This panel closes the front of a wheeled fume extractor's base, ties floor, deck and sides together, and carries the control console. We need 300 a year.

Datum: middle of the bottom edge, outside face; y across, z up to 356 mm.
- Side panels: inner faces at y ±368.79; 4.1 holes 8.2 behind the datum face, at z 101 and 253.5.
- Floor rim, inside, up to z 28: M5 threads at z 16, y ±90, ±270.
- Deck flange, inside, from z 332: at z 344, 4.1 holes at y ±90, ±270 and M5 threads at y 0, ±180. Its side skirts hang to z 286.
- Console, covering y ±160, z 24 to 280: M5 screws at y ±171, z 57 and 252. Its cable and a fitter's hand must pass behind it.

The deck presses down with up to 1.5 kN. Room pressure on both faces.

The brief asks for one wall that joins four neighbours and still lets a hand into the bay behind it. I cut and bend it from 1.21 mm DC01 and powder coat it.

The side flanges are 16 mm deep and run from z 30 to 284, so they clear the floor rim and the deck's skirts by 2 mm. Relief slots end their bends. Above and below them the flat sheet runs on to within 0.25 mm of the side panels and shuts the corners.

Seven fixings take the deck's load: 1500 N / 7 = 214 N each.

The hand opening is 260 × 170 mm with 8 mm corners, centred at z 157. It stays at least 30 mm inside the console's outline, so the console hides it.

A 1.21 mm sheet gives an M5 thread only 1.5 turns. The four console points are therefore 6.4 mm holes for pressed-in nuts.

CAD program (CadQuery, mm):

```python
"""Front panel. From the brief's datum, x runs across (the brief's y), y runs up (its z) and z runs into the base."""

import math

import cadquery as cq

SHEET = 1.21  # 18 gauge
BEND = 2 * SHEET
RELIEF = 2
CUT_R = 8  # the corners of the hand opening
SEAM = 0.25  # gap between the flat sheet's edge and each side panel
FLANGE = 24
NARROW = 16  # flanges behind rivets that stand near an edge
RIVET_HOLE = 4.1
CLEAR = {3: 3.4, 4: 4.5, 5: 5.5, 6: 6.6, 8: 9}
CLINCH_HOLE = {3: 4.2, 4: 5.4, 5: 6.4}
BASE_L = 945
BASE_W = 740
BASE_Z, DECK_Z = 128, 484
END_X, SIDE_Y = BASE_L / 2, BASE_W / 2
IN_Y = SIDE_Y - SHEET
DECK_SKIRT = 70
FLOOR_RIM = 28
POST_Z = (BASE_Z + FLOOR_RIM + 2, DECK_Z - DECK_SKIRT - 2)  # upright flanges, between floor rim and deck skirt
END_RIVET_X, END_RIVET_Z = 464.3, (229, 381.5)
FLOOR_SCREW_Z = 144
CROSS_RIVET_Y = (-270, -90, 90, 270)
DECK_SCREW_Y = (-180, 0, 180)  # between the rivets of the deck's ends
HAND_HOLE, HAND_HOLE_Z = (260, 170), 285  # behind the console, for the front bay's rivets, ties and castor bolts
CONSOLE_SCREW_Y, CONSOLE_SCREW_Z = 171, (185, 380)
SIGNS = (-1, 1)

height = DECK_Z - BASE_Z
low, high = (z - BASE_Z for z in POST_Z)
width, middle = high - low, (low + high) / 2
bend_x = IN_Y - BEND  # where the side bends start

DECK_END_RIVETS = [(y, height - FLANGE / 2) for y in CROSS_RIVET_Y]
FLOOR_END_SCREWS = [(y, FLOOR_SCREW_Z - BASE_Z) for y in CROSS_RIVET_Y]
DECK_SCREWS = [(y, height - FLANGE / 2) for y in DECK_SCREW_Y]
CONSOLE_SCREWS = [(s * CONSOLE_SCREW_Y, z - BASE_Z) for s in SIGNS for z in CONSOLE_SCREW_Z]

# The flat sheet, with its holes and the relief notches of the side bends
panel = (
    cq.Workplane("XY")
    .moveTo(0, height / 2)
    .rect(2 * (IN_Y - SEAM), height)
    .extrude(SHEET)
    .pushPoints(DECK_END_RIVETS)
    .circle(RIVET_HOLE / 2)
    .cutBlind(SHEET)
    .pushPoints(FLOOR_END_SCREWS + DECK_SCREWS)
    .circle(CLEAR[5] / 2)
    .cutBlind(SHEET)
    .pushPoints(CONSOLE_SCREWS)
    .circle(CLINCH_HOLE[5] / 2)
    .cutBlind(SHEET)
    .pushPoints([(s * (bend_x + 1.5 * SHEET), middle) for s in SIGNS])
    .rect(3 * SHEET, width)
    .cutBlind(SHEET)
    .pushPoints([(s * (bend_x + SHEET), middle + e * (width + RELIEF) / 2) for s in SIGNS for e in SIGNS])
    .slot2D(3 * SHEET + RELIEF, RELIEF)
    .cutBlind(SHEET)
)

hand_hole = (
    cq.Workplane("XY", origin=(0, HAND_HOLE_Z - BASE_Z, 0))
    .box(*HAND_HOLE, 4 * SHEET)
    .edges("|Z")
    .fillet(CUT_R)
)

# The flanges by which a cross wall meets both side panels
c = math.sqrt(0.5)
flange = (
    cq.Workplane("XZ", origin=(0, high, 0))
    .moveTo(bend_x, 0)
    .threePointArc((bend_x + BEND * c, BEND - BEND * c), (IN_Y, BEND))
    .lineTo(IN_Y, NARROW)
    .lineTo(IN_Y - SHEET, NARROW)
    .lineTo(IN_Y - SHEET, BEND)
    .threePointArc((bend_x + SHEET * c, BEND - SHEET * c), (bend_x, SHEET))
    .close()
    .extrude(width)
)

side_rivets = (
    cq.Workplane("YZ")
    .pushPoints([(z - BASE_Z, END_X - END_RIVET_X) for z in END_RIVET_Z])
    .circle(RIVET_HOLE / 2)
    .extrude(SIDE_Y, both=True)
)

result = panel.cut(hand_hole).union(flange).union(flange.mirror("YZ")).cut(side_rivets)
```
